Blue light has to glow through the eye opening of a toy robot's helmet. The opening is 32 mm wide; from the eye's centre it reaches 6 mm down and 5.4 mm up, with a notch 7.2 mm wide and 1.8 mm high in the middle of its lower edge. It narrows forward by 0.6° a side. Inside the helmet two posts of 4.4 mm, piloted for 2 mm screws, end 10.5 mm above and below the centre. The brow stands 13 mm ahead of the post ends, and the window must stay behind it. A lamp board of 11 x 27 x 1 mm, with holes on the same 21 mm pitch, goes behind; its solder joints need 1.5 mm of room. Fingers will poke at it. Yearly volume is 100,000.

The part has to pass light and survive pokes, so it is polycarbonate, dyed blue and injection moulded with a 1.3 mm wall. It is a hollow cup that fills the opening from inside. Its sides leave 0.12 mm at the back and about 0.24 mm at the front, so it slides in without scraping.

The face is part of a cone, 21 mm in radius at eye height, and stands 10 mm ahead of the post ends. That keeps it 3 mm behind the brow, away from flat knocks.

Ears above and below, 1.3 mm thick, lie on the posts. Each carries a 1.5 mm stand-off for the lamp board, with a 2.3 mm hole right through. One pair of screws then holds both window and lamp, and the solder joints stay clear.

CAD program (CadQuery, mm):

```python
"""Visor. Forward is -y and up is +z. The eye's centre is at x = 0, z = 277; the post ends are at y = -9.3."""

import math
import cadquery as cq

RIB = 1.3
DRAFT, PIN_DRAFT = 1.2, 0.6
SMALL_D = 2
SMALL_POST_D = 4.4
VISOR = [(3.6, 272.8), (3.6, 271), (15, 271.4), (16, 279.6), (8, 282.4)]
VISOR_FRONT, VISOR_RADIUS, VISOR_BACK = -19.3, 21, -8
EYE_Z = 277
LAMP_PITCH = 21
LAMP_STANDOFF = 1.5


def tan(degrees):
    return math.tan(math.radians(degrees))


def both(points):
    """The points and their mirror images, in order round an outline."""
    return [*points, *[(-x, z) for x, z in reversed(points)]]


def grown(outline, by):
    """The outline with every edge moved out."""
    edges = list(zip(outline, outline[1:] + outline[:1]))
    turn = math.copysign(1, sum(a[0] * b[1] - a[1] * b[0] for a, b in edges))
    normals = [((b[1] - a[1]) * turn / math.dist(a, b), (a[0] - b[0]) * turn / math.dist(a, b)) for a, b in edges]
    return [
        tuple(p[k] + by * (m[k] + n[k]) / (1 + m[0] * n[0] + m[1] * n[1]) for k in (0, 1))
        for p, m, n in zip(outline, normals[-1:] + normals, normals)
    ]


LAMP_POSTS, EYE_BOARD_Y = [(0, -LAMP_PITCH / 2), (0, LAMP_PITCH / 2)], VISOR_BACK + LAMP_STANDOFF


def visor_form(inset):
    back = VISOR_BACK + inset
    depth = back + 30
    r = VISOR_RADIUS - inset
    outline = both(VISOR)
    form = (
        cq.Workplane("XZ", origin=(0, back, 0))
        .polyline(grown(outline, -0.15 - inset))
        .close()
        .workplane(offset=depth)
        .polyline(grown(outline, -0.15 - inset - depth * tan(DRAFT)))
        .close()
        .loft(ruled=True)
    )
    front = (
        cq.Workplane("XZ", origin=(0, VISOR_FRONT + VISOR_RADIUS, EYE_Z))
        .polyline([(0, -10), (r + 1.5, -10), (r - 1.5, 10), (0, 10)])
        .close()
        .revolve(360, (0, 0), (0, 1))
    )
    return form.intersect(front)


def make_visor():
    # ears for the lamp board's screws
    ear_d = 2 * 2.8
    ear_end_d = ear_d - 2 * RIB * tan(DRAFT)
    ears = (
        cq.Workplane("XZ", origin=(0, VISOR_BACK, EYE_Z))
        .slot2D(LAMP_PITCH + ear_d, ear_d, 90)
        .workplane(offset=RIB)
        .slot2D(LAMP_PITCH + ear_end_d, ear_end_d, 90)
        .loft(ruled=True)
    )
    # room for the board's parts and solder joints
    board = cq.Workplane("XZ", origin=(0, EYE_BOARD_Y, EYE_Z)).pushPoints(LAMP_POSTS)
    posts = board.circle(SMALL_POST_D / 2).extrude(LAMP_STANDOFF, taper=-PIN_DRAFT)
    holes = (
        cq.Workplane("XZ", origin=(0, EYE_BOARD_Y, EYE_Z))
        .pushPoints(LAMP_POSTS)
        .circle((SMALL_D + 0.3) / 2)
        .extrude(RIB + LAMP_STANDOFF)
    )
    return visor_form(0).union(ears).cut(visor_form(RIB)).union(posts).cut(holes)


result = make_visor()
```
